This fitting carries both panels of a drone's V-tail on a 30 mm carbon boom, for good; 60 a year. Each panel rises 50° from level, its root section (196 mm chord, trailing edge at x = −851, skins 0.8 mm) begins 30 mm from the boom's axis, and its 8 mm spar tube, swept back 30°, starts 20 mm from the axis at x = −753; air load reaches 27 N per panel, centred about 190 mm out. A servo lead with an 8 × 4 mm plug must pass from the boom into each panel through boom holes at x = −711, and a screw cap in a threaded bush, 19 mm across and 7 long, with its outer face 24 mm under the axis at x = −700, closes the threading hole and locates the hub.

Two angled, swept roots with sockets and lead ways in one body would be costly to machine, so the hub is printed in PA12 powder.

At the root each panel bends with 27 N × 160 mm = 4.3 N·m. The spar sits 46 mm deep in its socket, which turns that into a couple of roughly 95 N. An 8 mm plug on each root also takes the skins' bond.

The sleeve runs from x = −853 to −644. It grips the boom only at its ends, over 20 mm at the rear and 36 mm at the front, each with a port for injecting epoxy. Between them the bore is relieved to 31.6 mm, so the hub slides on easily and glue stays where it is wanted.

The lead ways are 10 mm, since an 8 × 4 mm plug measures 8.9 across its corners. A column under the boom holds the bush for the cap.

The model, in build123d:

```python
"""Tail hub. Bonded on the boom at its two ends; the servo leads are steered through it from the hole under its cap."""

import functools
import math
from build123d import *

BOND = 0.15
SOCKET = 0.3
GLUE_PORT = 2.5
TRAILING_X = -142
ROOT_CHORD = 260
TIP_CHORD = 142
ROOT_Y = 100
JOINT_Y = 440
TIP_Y = 1200
SKINS, EDGE = {"inner": 0.9, "outer": 0.9, "fin": 0.8}, 1.05  # walls, and half the trailing edge
WING_FOIL = {1: (0.074, 0.145), -1: (0.048, 0.065)}  # upper and lower side: crest by chord, slope of the trailing wedge
WEDGE = 56  # straight run ahead of the trailing edge
LINK_LENGTH = 66
HINGE_GAP = 2.5
TAIL_Z = 220
TAIL_D = 30
TAIL_BOOM = Pos(0, 0, TAIL_Z)
HUB_CAP_X = -700
LEAD_BORE = 10
HUB_X, HUB_D = (-853, -644), 34
HUB_LANDS = (20, 36)  # bonded lengths at its rear and its front
CAP_SEAT = 24
CAP_THREAD = (16, 1, 7.5)
CAP_BUSH = (19, 7)  # diameter and length of the tapped bush in the hub
FIN_ANGLE, FIN_SWEEP = 50, 30  # panels over level; trailing edge back from square
FIN = TAIL_BOOM * Rot(180 - FIN_ANGLE, 0, 0)  # the right panel; its z points outward
FIN_ROOT, FIN_TIP, FIN_TRAILING_X, FIN_CHORDS = 30, 352, -851, (196, 150)
FIN_FOIL = {1: (0.046, 0.092), -1: (0.046, 0.092)}
RUDDER_CHORD = 40
HORN_SPAN = 62
RUDDER_AT = Pos(FIN_TRAILING_X - (HORN_SPAN - FIN_ROOT) * math.tan(math.radians(FIN_SWEEP)) + RUDDER_CHORD / math.cos(math.radians(FIN_SWEEP)), HORN_SPAN, 0) * Rot(0, 0, FIN_SWEEP)
FIN_SPAR = (40, -71, 258, 8, 6)  # carbon tube: ahead of the hinge, from, to, outside, bore
STUB_LAP = 8
X, Y, Z = Vector(1, 0, 0), Vector(0, 1, 0), Vector(0, 0, 1)
BASE = (Align.CENTER, Align.CENTER, Align.MIN)
CUT, KEEP = Mode.SUBTRACT, Mode.INTERSECT


def block(x, y, z, mode=Mode.ADD, at=Location()):
    """A box between the limits x, y and z."""
    with Locations(at * Pos(sum(x) / 2, sum(y) / 2, sum(z) / 2)):
        Box(*(abs(b - a) for a, b in (x, y, z)), mode=mode)


def boss(start, along, d, length, mode=Mode.ADD):
    with Locations(Plane(start, z_dir=along)):
        Cylinder(d / 2, length, align=BASE, mode=mode)


def bore(start, along, d, depth):
    boss(start, along, d, depth, CUT)


def lead_in(start, along, d, size=0.5, mode=CUT):
    with Locations(Plane(start, z_dir=along)):
        Cone(d / 2 + size, d / 2, size, align=BASE, mode=mode)


def glue_port(at, along, d, way):
    """A ring groove in a bore, and the hole through which it is filled with epoxy once the tube is in"""
    bore(Vector(at) - along * 1.5, along, d + 1, 3)
    bore(at, way, GLUE_PORT, d / 2 + 8)


def point(place, *xyz):
    return (place * Pos(*xyz)).position


def heading(place, *xyz):
    return (point(place, *xyz) - place.position).normalized()


def curve(points, tangents=None):
    return Edge.make_spline(points, tangents, parameters=list(range(len(points))), scale=False)


def closed(first, second):
    """Two curves that run the same way, joined at both ends."""
    ends = [Edge.make_line(first @ t, second @ t) for t in (0, 1) if (first @ t - second @ t).length > 1e-6]
    return Wire([first, *ends, second])


def ordinate(s, chord, crest, slope):
    """Height of one side at s behind the nose: a NACA nose up to the crest at 30%, a blend, and the straight wedge."""
    naca = lambda u: 0.2969 * math.sqrt(u) - 0.126 * u - 0.3516 * u ** 2 + 0.2843 * u ** 3 - 0.1015 * u ** 4
    front, back = 0.3 * chord, chord - WEDGE
    if s <= front:
        return crest * chord * naca(s / chord) / naca(0.3)
    if s >= back:
        return EDGE + slope * (chord - s)
    t = (s - front) / (back - front)
    return crest * chord * (1 + 2 * t) * (1 - t) ** 2 + (EDGE + slope * WEDGE) * t * t * (3 - 2 * t) + slope * (back - front) * t * t * (1 - t)


def foil_points(y, nose, chord, foil, side, inset=0.0, short=0.0, rise=0.0, fat=1.0):
    """One side of a section at y, from the nose to short ahead of the trailing edge."""
    points = [Vector(nose - inset, y, rise)]
    for s in ((chord - short) * (i / 16) ** 2 for i in range(1, 17)):
        low, z, high = (ordinate(s + step, chord, *foil[side]) * fat for step in (-0.01, 0, 0.01))
        lean = math.atan((high - low) / 0.02)
        back = inset * math.sin(lean) if s < chord - WEDGE else 0
        down = inset * math.cos(lean) if s < chord - WEDGE else inset / math.cos(lean)
        points.append(Vector(nose - s - back, y, rise + side * (z - down)))
    return points


def foil_wire(*station, **form):
    return closed(curve(foil_points(*station, 1, **form)), curve(foil_points(*station, -1, **form)))


def wing_station(y):
    chord = ROOT_CHORD - (ROOT_CHORD - TIP_CHORD) * (max(y - JOINT_Y, 0) / (TIP_Y - JOINT_Y)) ** 2
    return y, TRAILING_X + chord, chord, WING_FOIL


def fin_station(y):
    chord = FIN_CHORDS[0] + (FIN_CHORDS[1] - FIN_CHORDS[0]) * (y - FIN_ROOT) / (FIN_TIP - FIN_ROOT)
    return y, FIN_TRAILING_X - (y - FIN_ROOT) * math.tan(math.radians(FIN_SWEEP)) + chord, chord, FIN_FOIL


PANELS = {"inner": (wing_station, ROOT_Y, JOINT_Y, 2), "outer": (wing_station, JOINT_Y, TIP_Y, 5), "fin": (fin_station, FIN_ROOT, FIN_TIP, 2)}


def stations(panel, past=0.0):
    station, first, last, count = PANELS[panel]
    return [station(first + (last - first) * k / (count - 1) + past * ((k == count - 1) - (k == 0))) for k in range(count)]


@functools.cache
def panel_body(panel, inset=0.0):
    """The panel's solid; with an inset, the room inside its skins, which stops short of the trailing edge."""
    return Solid.make_loft([foil_wire(*s, inset=inset, short=16 * (inset > 0)) for s in stations(panel)])


def panel_room(panel):
    return panel_body(panel, SKINS[panel] + BOND)


def fin_stub():
    """The right panel's root on the hub, with the plug that its skins are bonded to."""
    _, nose, chord, foil = fin_station(FIN_ROOT)
    with BuildPart() as hollow:  # a web stays under the spar
        extrude(Face(foil_wire(HUB_D / 2, nose - 13, chord - 13, foil, short=48, fat=0.7)), FIN_ROOT, dir=Y)
        block((FIN_SPAR[0] - 3, FIN_SPAR[0] + 3), (-120, 0), (-20, 20), CUT, RUDDER_AT)
    with BuildPart() as stub:
        add(panel_room("fin"))
        block((-1100, -600), (FIN_ROOT, FIN_ROOT + STUB_LAP), (-20, 20), KEEP)
        block((-60, HINGE_GAP), (-100, 100), (-20, 20), CUT, RUDDER_AT)
        add(Solid.make_loft([foil_wire(TAIL_D / 2 - 3, HUB_X[1] - 3, HUB_X[1] - HUB_X[0] - 8, FIN_FOIL), foil_wire(*fin_station(FIN_ROOT))]))
        add(hollow.part, mode=CUT)
        start, along = point(RUDDER_AT, FIN_SPAR[0], FIN_SPAR[1], 0), heading(RUDDER_AT, 0, 1, 0)
        boss(start, along, FIN_SPAR[3] + 3.5, 46)
        bore(start, along, FIN_SPAR[3] + SOCKET, 70)
    return stub.part


FIN_PLACES = [FIN, TAIL_BOOM * Rot(FIN_ANGLE, 0, 0)]  # for pieces that fit both tail panels

frames, (aft, front) = [TAIL_BOOM.inverse() * place for place in FIN_PLACES], HUB_X
with BuildPart() as hub:
    boss((aft, 0, 0), X, HUB_D, front - aft)
    chamfer(hub.edges().filter_by(GeomType.CIRCLE), 0.8)
    boss((HUB_CAP_X, 0, 0), -Z, CAP_BUSH[0] + 4, CAP_SEAT)
    stub = fin_stub()
    for frame in frames:
        add(stub.moved(frame))
    for frame in frames:  # servo leads, with their plugs
        bore(point(frame * RUDDER_AT, LINK_LENGTH + 7, -104, 0), heading(frame * RUDDER_AT, 0, 1, 0), LEAD_BORE, 60)
    bore((aft, 0, 0), X, TAIL_D + SOCKET, front - aft)
    bore((aft + HUB_LANDS[0], 0, 0), X, TAIL_D + 1.6, front - aft - sum(HUB_LANDS))
    lead_in((front, 0, 0), -X, TAIL_D + SOCKET)
    for x in (aft + HUB_LANDS[0] / 2, front - HUB_LANDS[1] / 2):
        glue_port((x, 0, 0), X, TAIL_D + SOCKET, -Z)
    bore((HUB_CAP_X, 0, 0), -Z, CAP_THREAD[0] + 0.6, CAP_SEAT)
    bore((HUB_CAP_X, 0, -CAP_SEAT), Z, CAP_BUSH[0] + SOCKET, CAP_BUSH[1])

result = hub.part
```
